Base of a charging dock that stands against a wall. Datum: the floor midway between its two contacts, y toward the wall.

The robot's pads stop over (±40, 0), 7.8 mm above the floor. Its brush arms sweep 6.7 mm above the floor, within 37 mm of (±96, −19). The hubs there, 26 mm across, hang down to 5 mm, their lower edges bevelled by 1.7 mm. Its caster and skids need the lane |x| < 22 free up to y = 25. It pushes with 11 N.

- Contacts: bronze leaves 9 x 0.5 mm along y, humps 15 long at y = 0, tails' tops at z = 4.5, 2.5 mm peg holes at y = 34. Screws of 2.2 mm from below clamp them at y = 54.
- A hood of 162 x 41 mm, from y = 62, sits at z = 26, with screws at (±54, 86).
- Board of 90 x 20 mm with underside at z = 31, screws at (±38, 86), infrared emitters at x = 0 and ±9. The middle beam must be narrow.
- Power socket, 8 mm, at the rear: x = −45, z = 14. The adapter's plug is straight, 9 mm thick, and stands 30 mm out of it.
- A bottom plate, 2 mm thick on rubber feet of 1 mm, screwed at (±62, 94).

60,000 a year.

The robot has to drive over the contacts without catching on anything else, so the height under it decides the shape. Two flat feet, 6.5 mm high, pass under the brush arms with 0.2 mm to spare. Their outer edges slope down toward the brush hubs. Between them a lane of 48 mm stays open for caster and skids. Further back the feet sweep up into a tower that carries hood and board.

It is one ABS shell with 2 mm walls, down to about 1 mm along the feet's sloping outer edges. It is open below, so that one core forms the inside and a side core the socket's hole.

The step behind the lane has its top at z = 5.2 from y = 26 to 40. The room under it reaches z = 3.2 and starts at y = 28. That leaves 2 mm all round. A top that climbed from z = 3.2 at the lane would leave 0.5 mm at y = 30, across the whole lane, which would fill badly and crack. The bottom plate's designer is asked to bring its edge there forward from y = 30.5 to 28.3, so that no slot stays open.

The wall behind takes the 11 N push through a hoop at the tower's rear, which reaches y = 145. The plug stands about 29 mm out behind the tower, to y = 132, so without the hoop the push would go through plug and socket. Behind the plug 13 mm are left for the cord to turn. It leaves to the left, or over the hoop, whose top is at z = 20. The price is a tower that stands 42 mm off the wall. A socket in the tower's side would save that, but the brief puts it at the rear. The hoop is 50 mm wide, its wall 2 mm thick at the foot and 1.6 mm at the top, and it keeps clear of the side core.

Each leaf's hump comes up through a window of 10.4 x 17.4 mm. A peg locates the tail, and a boss takes its clamping screw. A bezel 0.6 mm high frames each window and still stays below the robot's pads.

On top, two upright walls leave a slit of 1.4 mm in front of the middle emitter and mask the side ones straight ahead.

CAD program (FreeCAD, mm):

```python
"""Dock base."""

import math

import FreeCAD as App
import Part
from FreeCAD import Vector

WALL = 2
DRAFT = 0.6
PLAY = 0.3
RIB_COVE = 0.6
SMALL_PILOT, SMALL_CLEAR, SMALL_BOSS = 1.75, 2.5, 4.8  # thread-forming screw 2.2
COVER_PAD = 0.9
SOCKET_D = 8
PAD_X = 40
FOOT_FRONT, FOOT_IN, FOOT_OUT, FOOT_TOP, GAP_Y = -36, 24, 91, 6.5, 26
FOOT_RISE_Y, FOOT_RISE_TOP = 26, 15
BAFFLE_Y, BAFFLE_SLIT, BAFFLE_TOP, BEACON_X = 66, 1.4, 39, 9
TOWER_Y = (62, 103)
TOWER_X = 81
TOWER_SEAM = 26
HOOP_X, HOOP_Y, HOOP_TOP = 25, 145, 20  # the plug ends at y = 132, and its cord turns behind it
DOCK_LOW, CHANNEL_X, CHANNEL_W, DOCK_SOCKET_Z = 1, -45, 15, 14
LEAF_SCREW_Y, LEAF_PILOT_L = 54, 5.3
SIDES = (1, -1)
DOCK_SCREWS, LEAF_SCREWS = [(s * 62, 94) for s in SIDES], [(s * PAD_X, LEAF_SCREW_Y) for s in SIDES]
DOCK_HOOD_SCREWS = [(s * 54, 86) for s in SIDES]
DOCK_BOARD, DOCK_BOARD_Z, DOCK_BOARD_Y, DOCK_BOARD_HOLES = (90, 20), 31, 86, 38
LEAF_W = 9
LEAF_T = 0.5
LEAF_BEND = 1.5
LEAF_HUMP = 15
LEAF_PEG_Y = 34
LEAF_PEG = 2.5
FAR = 200


def both(x, y):
    return [(s * x, y) for s in SIDES]


def mirrored(shape):
    """The mirror image across the middle."""
    return shape.mirror(Vector(0, 0, 0), Vector(1, 0, 0))


def corner_points(corners, z, inset=0):
    """For each corner its point, or the start, middle and end of its rounding."""
    points = [Vector(c[0], c[1], z) for c in corners]
    turns = []
    for i, corner in enumerate(corners):
        point = points[i]
        a = (point - points[i - 1]).normalize()
        b = (points[(i + 1) % len(points)] - point).normalize()
        point = point + Vector(-a.y - b.y, a.x + b.x, 0) * (inset / (1 + a.dot(b)))
        if len(corner) == 3:
            r = corner[2] - math.copysign(inset, a.cross(b).z)
            half = a.getAngle(b) / 2
            reach = r * math.tan(half)
            middle = point + (b - a).normalize() * (r / math.cos(half) - r)
            turns.append((point - a * reach, middle, point + b * reach))
        else:
            turns.append((point,))
    return turns


def outline(corners, z, inset=0):
    """A closed wire through counterclockwise corners; a third number rounds that corner."""
    turns = corner_points(corners, z, inset)
    edges = []
    for turn, following in zip(turns, turns[1:] + turns[:1]):
        if len(turn) == 3:
            edges.append(Part.Arc(*turn).toShape())
        edges.append(Part.LineSegment(turn[-1], following[0]).toShape())
    return Part.Wire(edges)


def straight(corners, z0, z1):
    """An extrusion without draft."""
    return Part.Face(outline(corners, z0)).extrude(Vector(0, 0, z1 - z0))


def drafted(corners, z0, z1):
    """A solid that has the outline's size at z0 and narrows toward z1."""
    inset = abs(z1 - z0) * math.tan(math.radians(DRAFT))
    lower, upper = corner_points(corners, z0), corner_points(corners, z1, inset)
    faces = [Part.Face(outline(corners, z1, inset)), Part.Face(outline(corners, z0))]
    for i in range(len(corners)):
        low, high = lower[i - 1], upper[i - 1]
        next_low, next_high = lower[i], upper[i]
        # flat side between two corners
        faces.append(Part.Face(Part.makePolygon([low[-1], next_low[0], next_high[0], high[-1], low[-1]])))
        # conical side of a rounded corner
        if len(next_low) == 3:
            arc = Part.Arc(*next_low).toShape()
            angle = math.degrees(arc.LastParameter - arc.FirstParameter)
            side = Part.LineSegment(next_low[0], next_high[0]).toShape()
            faces.append(side.revolve(arc.Curve.Center, arc.Curve.Axis, angle).Faces[0])
    return Part.makeSolid(Part.Shell(faces))


def pads(w, h, r, centres, z0, z1):
    """Rounded rectangular blocks."""
    signs = ((1, -1), (1, 1), (-1, 1), (-1, -1))
    return [straight([(x + sx * w / 2, y + sy * h / 2, r) for sx, sy in signs], z0, z1) for x, y in centres]


def discs(d, centres, z0, z1):
    return [Part.makeCylinder(d / 2, z1 - z0, Vector(x, y, z0)) for x, y in centres]


def drafted_discs(d, centres, z0, z1):
    """Round bosses or holes that have diameter d at z0 and narrow toward z1."""
    height = abs(z1 - z0)
    end = d / 2 - height * math.tan(math.radians(DRAFT))
    return [Part.makeCone(d / 2, end, height, Vector(x, y, z0), Vector(0, 0, z1 - z0)) for x, y in centres]


def at_level(edges, z):
    return [e for e in edges if all(abs(p.z - z) < 0.01 for p in e.discretize(3))]


def lofted(*levels):
    """A ruled solid through (corners, z) levels."""
    return Part.makeLoft([outline(corners, z) for corners, z in levels], True, True)


def foot_plan(inset, rear_inset):
    return [
        (FOOT_IN + inset / 2, FOOT_FRONT + inset, 13 - inset / 2),
        (FOOT_OUT - inset, FOOT_FRONT + inset, 17 - inset / 2),
        (TOWER_X - 6 - rear_inset, TOWER_Y[0] + 20),
        (FOOT_IN + inset / 2, TOWER_Y[0] + 20),
    ]


def tower_plan(inset):
    front, rear, x = TOWER_Y[0] + inset, TOWER_Y[1] - inset, TOWER_X - inset
    right, left = CHANNEL_X + CHANNEL_W / 2 + inset, CHANNEL_X - CHANNEL_W / 2 - inset
    return [
        (x - 2, front, 23 - inset),
        (x, rear, 1),
        (right, rear),
        (right, rear - 3, 1),
        (left, rear - 3, 1),
        (left, rear),
        (-x, rear, 1),
        (2 - x, front, 23 - inset),
    ]


def tangent_arc(start, end, tangent):
    chord = end - start
    a, b = Vector(tangent).normalize(), Vector(chord).normalize()
    middle = start + (a + b) * (chord.Length / (2 * (1 + a.dot(b))))
    return Part.Arc(start, middle, end).toShape()


def foot_rise(depth):
    """The feet sweep up toward the tower and blend into its wall."""
    wall, top = TOWER_Y[0] + depth, FOOT_RISE_TOP - depth
    x = -FOOT_OUT
    start = Vector(x, FOOT_RISE_Y, FOOT_TOP - depth)
    knee = Vector(x, wall - 2.5, top - 1)
    end = Vector(x, wall + 0.5, top + 2.5)
    sweep = tangent_arc(start, knee, Vector(0, 1, 0.05))
    blend = tangent_arc(knee, end, sweep.tangentAt(sweep.LastParameter))
    rest = Part.makePolygon([
        end,
        Vector(x, wall + 20, top + 2.5),
        Vector(x, wall + 20, 0),
        Vector(x, FOOT_RISE_Y, 0),
        start,
    ])
    return Part.Face(Part.Wire([sweep, blend] + rest.Edges)).extrude(Vector(2 * FOOT_OUT, 0, 0))


def dock_body(depth):
    """The base's outside, or the room depth inside it."""
    low, toe, top = DOCK_LOW, DOCK_LOW + 2.2, FOOT_TOP - depth
    tower = drafted(tower_plan(depth), low, TOWER_SEAM - depth)
    foot = [
        straight(foot_plan(2 * depth, 2 * depth), low, toe),
        lofted((foot_plan(2 * depth, 2 * depth), toe), (foot_plan(8 + depth, 15 + depth), top)),
        lofted(
            (foot_plan(8 + 2 * depth, 15 + depth), top),
            (foot_plan(14 + 2 * depth, 24 + depth), top + 14),
        ).common(foot_rise(depth)),
    ]

    half_width = FOOT_IN + 6 - depth
    x, radius = -half_width, 25 + depth
    start = Vector(x, TOWER_Y[0] + 1 + depth, 21 - depth)
    end = Vector(x, GAP_Y + 14 + depth, toe + WALL - depth)
    chord = end - start
    sagitta = radius - math.sqrt(radius**2 - (chord.Length / 2) ** 2)
    middle = (start + end) * 0.5 + Vector(0, -chord.z, chord.y).normalize() * sagitta
    cove = Part.Arc(start, middle, end).toShape()
    rest = Part.makePolygon([
        end,
        Vector(x, GAP_Y + depth, toe + WALL - depth),
        Vector(x, GAP_Y + depth, low),
        Vector(x, TOWER_Y[0] + 6, low),
        Vector(x, TOWER_Y[0] + 6, 21 - depth),
        start,
    ])
    middle_part = Part.Face(Part.Wire([cove] + rest.Edges)).extrude(Vector(2 * half_width, 0, 0))
    return tower.multiFuse(foot + [mirrored(f) for f in foot] + [middle_part]).removeSplitter()


def hoop_plan(inset):
    """The hoop's outside, or the opening inset in it; its legs start within the tower's rear wall."""
    x, near, far = HOOP_X - inset, TOWER_Y[1] - 1, HOOP_Y - inset
    return [(x, near), (x, far, 4 - inset), (-x, far, 4 - inset), (-x, near)]


def dock_socket_bore():
    return Part.makeCylinder(
        (SOCKET_D + 0.2) / 2, FAR, Vector(CHANNEL_X, TOWER_Y[1] - 6, DOCK_SOCKET_Z), Vector(0, 1, 0)
    )


DOCK_BOARD_SCREWS = both(DOCK_BOARD_HOLES, DOCK_BOARD_Y)
LEAF_Z = FOOT_TOP - WALL  # top of the contacts' tails

contacts = both(PAD_X, 1.5)
base = dock_body(0).cut(dock_body(WALL))
base = base.makeFillet(RIB_COVE, at_level(base.Edges, TOWER_SEAM - WALL))

# a hoop stands against the wall, so that the robot's push doesn't go through the plug
base = base.fuse(drafted(hoop_plan(0) + hoop_plan(WALL)[::-1], DOCK_LOW, HOOP_TOP))

# bezels and windows of the contacts
base = base.fuse(pads(16, 29, 3, contacts, FOOT_TOP, FOOT_TOP + 0.6))
base = base.cut(pads(13, 26, 2, contacts, FOOT_TOP - 0.6, FOOT_TOP + 0.6))
base = base.cut(pads(LEAF_W + 1.4, LEAF_HUMP + 2.4, 0.6, both(PAD_X, 0), LEAF_Z - 1, FOOT_TOP))
base = base.cut(
    pads(LEAF_W + 1.4, LEAF_HUMP, 0.6, both(PAD_X, LEAF_T + LEAF_BEND), LEAF_Z - 1, LEAF_Z + PLAY)
)  # room for the leaf's bend

# lip for the hood, bosses, holes for leads
lip = straight(tower_plan(WALL + 0.35), TOWER_SEAM, TOWER_SEAM + 2.5).cut(
    straight(tower_plan(WALL + 1.6), TOWER_SEAM, TOWER_SEAM + 2.5)
)
base = base.fuse(
    [lip]
    + drafted_discs(SMALL_BOSS + 0.4, DOCK_SCREWS, TOWER_SEAM - WALL, DOCK_LOW + WALL + COVER_PAD)
    + drafted_discs(SMALL_BOSS, DOCK_BOARD_SCREWS, TOWER_SEAM, DOCK_BOARD_Z)
)
base = base.cut(
    drafted_discs(SMALL_PILOT, DOCK_SCREWS, DOCK_LOW + WALL, DOCK_LOW + 14)
    + drafted_discs(SMALL_PILOT, DOCK_BOARD_SCREWS, DOCK_BOARD_Z, TOWER_SEAM - WALL)
)

# bosses for the screws that clamp the contacts' tails
within = dock_body(1)
leaf_bosses = drafted_discs(SMALL_BOSS + 0.4, LEAF_SCREWS, FOOT_RISE_TOP, LEAF_Z)
base = base.fuse([boss.common(within) for boss in leaf_bosses])
base = base.cut(drafted_discs(SMALL_PILOT, LEAF_SCREWS, LEAF_Z, LEAF_Z + LEAF_PILOT_L))
base = base.fuse(discs(7, both(PAD_X, LEAF_PEG_Y), LEAF_Z, FOOT_TOP - 0.3))
base = base.fuse(discs(LEAF_PEG + 0.04, both(PAD_X, LEAF_PEG_Y), LEAF_Z - 1.3, LEAF_Z))
base = base.cut(
    pads(10, 6, 2, both(26, TOWER_Y[0] + 9), TOWER_SEAM - WALL, TOWER_SEAM)
    + discs(SMALL_CLEAR, DOCK_HOOD_SCREWS, TOWER_SEAM - WALL, TOWER_SEAM)
)
base = base.cut(dock_socket_bore())

# a slit narrows the middle beam, and two masks cut each side beam off straight ahead of its emitter
slit = BAFFLE_SLIT / 2
baffle_end = DOCK_BOARD_Y - DOCK_BOARD[1] / 2 - 0.5
baffle = drafted(
    [
        (slit, BAFFLE_Y),
        (BEACON_X, BAFFLE_Y),
        (BEACON_X, BAFFLE_Y + 1.6),
        (slit + 1.6, BAFFLE_Y + 1.6),
        (slit + 1.6, baffle_end),
        (slit, baffle_end),
    ],
    TOWER_SEAM,
    BAFFLE_TOP,
)
base = base.fuse([baffle, mirrored(baffle)])

result = base.removeSplitter()
Part.show(result)
```
